- Closes the battery bay under a toy quadcopter. It may open only with a tool, and the fastener must stay with it.
- Datum: centre of the bay, z = 0 on the rib ends that the closed part rests against, z up.
- Opening: 23.4 x 44.2 mm (x, y). The -x wall is cut away below z 0; above that, its outer face is at x -12.8.
- On the +x wall, two tabs 5 mm long at y ±15.8 reach in to x 10.45. Their tops slope up toward +x at 25°, through z -1.25 at x 10.75.
- A brass M2 insert, 3 mm long, opens downward in a 6 mm boss at (-15.4, 0), face at z +3.2.
- Load: 18 N from the 9 g cell in a 1 m fall.
- Stay above z -4. Moulds without slides.
- 200,000 a year.

One screw and two tabs can hold this door, so its toe is bevelled at 25° and slides in over the tabs. ABS is stiffer than PP, which suits a flat 1.2 mm plate; it is injection moulded.

The plate has 0.2 mm of play at its toe. Three ribs, 1.2 x 38 mm and 1 mm high, stiffen it and give the thumb a hold.

An ear carries the screw. By levers the screw takes about 7.5 N of the 18 N, so the ear sees 7.5 x 2.65 / 1.44 = 14 MPa, well within ABS.

A 4.6 mm boss on the ear reaches up to the insert. The hole through the plate is 1.7 mm and the bore above it 2.4 mm. An M2 x 7 screw with a 1.5 mm waist is wound through the hole once. Its thread then draws back into the bore but cannot fall out. All of this forms in a straight pull.

The model, in build123d:

```python
"""Battery door, as closed. The rib ends that it rests against are at z = 6.4 here (DOOR_SEAT), so heights are 6.4 more than in the brief; x and y are the same."""

import functools
import math
from build123d import *

DRAFT = 1
TUB = (25.8, 47)
BAY = (23.5, 44.3)
BAY_RIM = 4.2
DOOR_SEAT = 6.4
DOOR_T = 1.2
DOOR_PLAY = 0.2
DOOR_Z = DOOR_SEAT - DOOR_T
DOOR_RIBS_X, DOOR_RIB = (-9, 0, 9), (1.2, 38)
DOOR_SLANT = 25
DOOR_TOE = 0.8
DOOR_SCREW_X = -15.4
INSERT_Z = 9.6
INSERT_BOSS_D = 6
KEEPER_D, KEEPER_BORE, KEEPER_HOLE = 4.6, 2.4, 1.7  # the screw's thread is wound through the hole once, and then stays behind it


def slope(degrees):
    return math.tan(math.radians(degrees))


def drafted(size, z0, z1, radius=0, at=(0, 0), grow=0, draft=DRAFT, bevel=0):
    """A block that is size (+ 2 x grow) at z0 and narrows toward z1, with rounded or bevelled corners."""
    with BuildPart(mode=Mode.PRIVATE) as block:
        with BuildSketch(Plane((*at, z0), x_dir=(1, 0, 0), z_dir=(0, 0, z1 - z0))) as plan:
            Rectangle(size[0] + 2 * grow, size[1] + 2 * grow)
            if radius:
                fillet(plan.vertices(), radius)
            if bevel:
                chamfer(plan.vertices(), bevel + grow * (2 - math.sqrt(2)))
        extrude(amount=abs(z1 - z0), taper=draft)
    return block.part


def peg(d, z0, z1, at=(0, 0), draft=DRAFT):
    """A round post or core pin that is d across at z0 and narrows toward z1."""
    return Solid.make_cone(d / 2, d / 2 - abs(z1 - z0) * slope(draft), abs(z1 - z0), Plane((*at, z0), z_dir=(0, 0, z1 - z0)))


def turned(profile):
    """A solid of revolution about z from (radius, z) corners."""
    with BuildPart(mode=Mode.PRIVATE) as part:
        with BuildSketch(Plane.XZ):
            Polygon(*profile, align=None)
        revolve(axis=Axis.Z)
    return part.part


def toe_plane(below=0.0):
    """The bevel of the door's toe, or a plane that far under it."""
    return Plane((BAY[0] / 2 - DOOR_PLAY - DOOR_TOE, 0, DOOR_Z - below), z_dir=(-slope(DOOR_SLANT), 0, 1))


def door_outline():
    """The plate with its ear for the screw."""
    right, left, length = -TUB[0] / 2 + 0.15, BAY[0] / 2 - DOOR_PLAY, BAY[1] - 2 * DOOR_PLAY - 0.1
    with BuildSketch(mode=Mode.PRIVATE) as outline:
        with Locations(((right + left) / 2, 0)):
            RectangleRounded(left - right, length, 0.8)
        SlotCenterPoint((right, 0), (DOOR_SCREW_X, 0), INSERT_BOSS_D)
    return outline.sketch_local


def keeper_bore():
    """The room in the door's boss into which the screw's thread draws back, and the hole that keeps it there."""
    r, hole = KEEPER_BORE / 2, KEEPER_HOLE / 2
    return Pos(DOOR_SCREW_X, 0) * turned([(0, DOOR_Z), (hole, DOOR_Z), (hole, DOOR_SEAT), (r, DOOR_SEAT), (r + 0.05, INSERT_Z), (0, INSERT_Z)])


@functools.cache
def make_door():
    outline, bore, keeper = door_outline(), keeper_bore(), peg(KEEPER_D, DOOR_SEAT, INSERT_Z, (DOOR_SCREW_X, 0))
    ribs = [drafted(DOOR_RIB, DOOR_Z, BAY_RIM, 0.3, (x, 0)) for x in DOOR_RIBS_X]
    with BuildPart() as door:
        with BuildSketch(Plane.XY.offset(DOOR_Z)):
            add(outline)
        extrude(amount=DOOR_T)
        split(bisect_by=toe_plane())
        add(keeper)
        chamfer(door.edges().group_by(Axis.Z)[-1], 0.3)
        add(ribs)  # they stiffen it, and the thumb draws it out by them
        add(bore, mode=Mode.SUBTRACT)
    return door.part


result = make_door()
```
